Steering of a drive wheel is limited to 125 degrees each way by a part that hangs under a standing gear ring and meets a block on the turning plate below. The same part trips three inductive switches on that plate.

Heights are taken down from the ring's flat underside, radii from the steering axis. The plate is at 11 mm. The block covers 80 degrees between radii 95.5 and 112.5 mm, and its top is at 3.06 mm. The 8 mm switches stand at radius 119 mm, one at home and one 137 degrees to each side, with their faces at 3.7 mm, and sense steel within 2 mm. A seal's lip runs on the underside out to radius 94 mm, and the ring's teeth begin at 126.9 mm. The steering can push into the stop with 1088 N m. Yearly need: 400.

Two stops at 125 degrees and a block of 80 degrees leave 360 − 250 − 80 = 30 degrees for the striker. Its body covers the block's radii and is 8 mm high, so it clears the plate by 3 mm and overlaps the block by 4.9 mm.

At the middle radius of 104 mm the push is 1088 / 0.104 = 10.5 kN. Over 17 × 4.9 mm of contact that is about 125 MPa, which 42CrMo4 takes. An 8 mm dowel in the middle carries the force in shear at about 210 MPa, and two countersunk M6 screws hold the part up. The dowel's hole is blind, so the dowel cannot drop out.

For the switches, a vane only 2.5 mm thick runs out to radius 125 mm. It passes their faces at 1.2 mm, while the bare ring stays out of their range at 3.7 mm. Body and vane are milled from one block, which is then turned over, faced to thickness and reamed.

The part in CadQuery (millimetres):

```python
"""Striker. Drawn with its seat down; it hangs under the gear ring."""

from math import cos, radians, sin
import cadquery as cq

CLEAR = {3: 3.4, 4: 4.5, 5: 5.5, 6: 6.6, 8: 9, 10: 11, 12: 13.5}
SUNK_HEAD = 2.24  # ISO 10642 head, in diameters
SINK = 0.2  # countersunk heads lie this far under the face
REAM_STOCK = 0.2
STRIKER_HALF = 15
STOP_R0, STOP_R1, STOP_H, STOP_M, STOP_DOWEL_D = 95.5, 112.5, 8, 6, 8
STOP_R = (STOP_R0 + STOP_R1) / 2
STOP_DOWEL_DEPTH = 6
VANE_R, VANE_T = 125, 2.5
STRIKER_SCREW_ANGLE = 9


def polar(radius, angle):
    return radius * cos(radians(angle)), radius * sin(radians(angle))


def bored(d, depth):
    return cq.Workplane("XY").center(STOP_R, 0).circle(d / 2).extrude(depth)


def sector(r0, r1, half):
    return (
        cq.Workplane("XY")
        .moveTo(*polar(r0, -half))
        .lineTo(*polar(r1, -half))
        .threePointArc((r1, 0), polar(r1, half))
        .lineTo(*polar(r0, half))
        .threePointArc((r0, 0), polar(r0, -half))
        .close()
    )


part = (
    sector(STOP_R0, STOP_R1, STRIKER_HALF)
    .extrude(STOP_H)
    .union(sector(STOP_R1, VANE_R, STRIKER_HALF).extrude(VANE_T))
)
part = (
    part.faces(">Z")
    .workplane(origin=(0, 0, STOP_H))
    .pushPoints([polar(STOP_R, a) for a in (-STRIKER_SCREW_ANGLE, STRIKER_SCREW_ANGLE)])
    .cskHole(CLEAR[STOP_M], SUNK_HEAD * STOP_M + 2 * SINK, 90)
)
# Blind, so that the dowel cannot drop out
part = part.cut(bored(STOP_DOWEL_D, STOP_DOWEL_DEPTH + 0.3))
part = part.cut(bored(STOP_DOWEL_D - REAM_STOCK, STOP_DOWEL_DEPTH + 0.9))

result = part
```
